Squeezing two side keys frees a drone's battery pack, which weighs about 130 g. Design the latch behind each key; 120,000 a year.

Datum: x outward from the pack's centreline, y from the key's middle, z above ground. The aircraft has a ledge whose underside is at z 44.3 and whose edge is at x 21.35. The pack drops in from above and must click under it.

The key shows through a notch in the side wall of the pack's lid, whose outside is near x 23.5. The notch is 9.2 mm wide at z 53.3, ends at z 56.5 and is open below, so that the lid can come down over the key. The pack's tray offers a blind pocket from y -27 to -15, with its inner face at x 18.4. It tapers from 1.52 mm wide at its mouth, at z 45.2, to 1.36 mm at its floor, at z 36.4; the lid goes on later. A wall at x 18.1 protects the cells and may serve as the end stop. Room ends at y 6. A thumb should need about 6 N.

Spring, hook and key in one acetal moulding leave nothing to assemble but a push into the pocket. Acetal keeps its spring over many presses.

The root is a wedge that fills the pocket. From it a leaf 1.6 mm thick and 11 mm high runs to the key, 15 mm away. It slants outward by 1.1 mm, which makes the room it needs to be pressed inward before it meets the cells' wall.

The hook catches 0.7 mm under the ledge, with 0.3 mm of play in height. Releasing it moves the key about 0.6 mm; the leaf then strains by 0.6% (1.5 x 1.6 x 0.6 / 15²), low for acetal, and asks roughly 5 to 6 N. A slanted face under the hook pushes it aside as the pack drops in.

These sums hold the leaf over its full height, whereas the pocket grips only the wedge below it, and the thumb presses 9.3 mm above the hook. The leaf therefore tilts as well, and the hook lags behind the key by 0.16 mm for each degree (9.3 x tan 1°). The leaf's tip meets the cells' wall when the key has moved about 1 mm, so some 2° of tilt would use up the room. Before the mould is cut, a latch machined from acetal must show in its tray that the hook clears the ledge within that travel, at about 6 N.

The key is 8.6 x 6 mm, stands about 1 mm proud so that a thumb finds it, and is hollow behind to avoid sink marks.

The model, in build123d:

```python
"""Latch."""

import math
from functools import cache
from build123d import *

WALL = 1.2
DRAFT = 0.7
LATCH_Z = 53.3
LATCH_SIZE = (8.6, 6)
LATCH_FACE = 24.5
TRAY_Z = 35.3
LATCH_X, LATCH_T, LATCH_SLANT, LATCH_ROOT, LEAF_Z, HOOK_Y, HOOK_Z = 18.4, 1.6, 1.1, (-27, -15), (45.5, 56.5), (1, 4.4), 44
LEDGE_X = 21.35
CATCH = 0.7


def box_plan(x0, x1, y0, y1, r=0):
    return [(x0, y0, r), (x1, y0, r), (x1, y1, r), (x0, y1, r)]


def outline(points, inset=0.0):
    """A face through corners (x, y, radius), with its edges moved in by inset."""
    points = [(*p, 0)[:3] for p in points]
    if sum(a[0] * b[1] - b[0] * a[1] for a, b in zip(points, points[1:] + points[:1])) < 0:
        points = points[::-1]
    corners = []
    for a, b, c in zip(points[-1:] + points[:-1], points, points[1:] + points[:1]):
        come, go = (Vector(b[:2]) - Vector(a[:2])).normalized(), (Vector(c[:2]) - Vector(b[:2])).normalized()
        at = Vector(b[:2]) + Vector(0, 0, 1).cross(come + go) * (inset / (1 + come.dot(go)))
        turn = math.atan2(come.cross(go).Z, come.dot(go))
        r = max(b[2] - math.copysign(1, turn) * inset, 0.25) if b[2] else 0
        run = r * abs(math.tan(turn / 2))
        corners.append((at - come * run, at + (go - come).normalized() * r * (1 / math.cos(turn / 2) - 1), at + go * run, r))
    edges = []
    for (start, middle, end, r), following in zip(corners, corners[1:] + corners[:1]):
        if r:
            edges.append(Edge.make_three_point_arc(start, middle, end))
        edges.append(Edge.make_line(end, following[0]))
    return Face(Wire(edges))


def lean(height, draft=DRAFT):
    return abs(height) * math.tan(math.radians(draft))


def prism(points, z0, z1, draft=DRAFT, inset=0.0, plane=Plane.XY):
    """The outline at z0, drawn to z1, where it is narrower by its draft."""
    ends = [plane.offset(z) * outline(points, i).outer_wire() for z, i in ((z0, inset), (z1, inset + lean(z1 - z0, draft)))]
    return Solid.make_loft(ends, ruled=True)


def cut(*tools):
    add(list(tools), mode=Mode.SUBTRACT)


ALONG_Y = Plane(origin=(0, 0, 0), x_dir=(1, 0, 0), z_dir=(0, -1, 0))  # sketches in (x, z); heights run toward -y


def latch_root(inset=0.0):
    """The wedge at a latch's end; the notch in the lid keeps it down in its pocket."""
    return prism(box_plan(LATCH_X, LATCH_X + LATCH_T, *LATCH_ROOT), LEAF_Z[0], TRAY_Z + 1.1, 0.5, inset)


def leaf_form(inset=0.0):
    """A latch's leaf from above: it slants outward from its root, which leaves it room to be pressed."""
    (y0, y1), tip = LATCH_ROOT, HOOK_Y[1]
    inner = [(LATCH_X + inset, y0 - 5), (LATCH_X + inset, y1), (LATCH_X + LATCH_SLANT + inset, tip), (LATCH_X + LATCH_SLANT + inset, tip + 5)]
    return prism([*inner, *((x + LATCH_T - inset, y) for x, y in reversed(inner))], 30, 65, 0)


@cache
def make_latch():
    (w, h), (z0, z1), (y0, y1), low, heel = LATCH_SIZE, LEAF_Z, HOOK_Y, HOOK_Z - 3, LATCH_X + LATCH_SLANT + 0.5
    plate = [(LATCH_ROOT[0], z0), (y0, z0, 1), (y0, low), (y1, low), (y1, z1, 1), (LATCH_ROOT[0], z1, 1)]
    key = box_plan(-w / 2, w / 2, LATCH_Z - h / 2, LATCH_Z + h / 2, h / 2 - 0.1)
    with BuildPart() as latch:
        add([prism(plate, 15, 25, 0, plane=Plane.YZ) & leaf_form(), latch_root()])  # leaf
        add(prism(key, heel, LATCH_FACE, plane=Plane.YZ))
        cut(prism(key, LATCH_X, LATCH_FACE - 1.3, inset=WALL, plane=Plane.YZ))
        add(prism([(heel, low), (LEDGE_X - 0.2, low), (LEDGE_X + CATCH, HOOK_Z - 0.6), (LEDGE_X + CATCH, HOOK_Z), (heel, HOOK_Z)], -y1, -y0, 0, plane=ALONG_Y))  # hook
    return latch.part


result = make_latch()
```
